A motor rotor that turns at up to 4,000 rpm and about 120 °C needs metal at each end that can be cut away to balance it, without drawing flux from the magnets beside it. Measured from the core's end face, the ring sits on a 34 mm steel shaft seat; at the front it fills the 5 mm between core and a 37 mm shaft collar, and at the rear the seat runs on for 6 mm. The magnets lie between 60 and 68 mm diameter, the finished rotor is pushed through a 70 mm bore, and 8,000 rings are used a year.

Aluminium is not magnetic, so it doesn't short the magnets' ends, and it cuts easily when the rotor is balanced. The ring is a plain turned part: tube stock, parted off and faced to the 5 mm that the collar leaves.

The bore is 33.9 mm H7, 0.1 mm under the seat at its tightest. Aluminium outgrows steel, and from 20 to 120 °C the fit loses 12 × 10⁻⁶ × 34 × 100 = 0.04 mm. Even the widest bore, 0.075 mm tight when cold, still grips. For assembly the ring is heated to 190 °C, which opens it by about 0.135 mm.

The 64 mm outside puts the metal far out, where a small cut corrects most. Inside its chamfer it covers the inner 1.5 mm of the magnets' ends, so they can't slide off the core, and leaves 3 mm all round in the 70 mm bore. All edges have 0.5 mm chamfers.

CAD program (CadQuery, mm):

```python
"""Balance ring."""

import cadquery as cq

LEAD_IN = 0.5
CORE_SEAT_D = 34
BALANCE_D, BALANCE_T = 64, 5
BALANCE_FIT = 0.1  # tighter than the core, since the aluminium grows away from the shaft when hot

bore = CORE_SEAT_D - BALANCE_FIT

result = (
    cq.Workplane("XY")
    .circle(BALANCE_D / 2)
    .circle(bore / 2)
    .extrude(BALANCE_T)
    .faces("<Z or >Z")
    .edges()
    .chamfer(LEAD_IN)
)
```
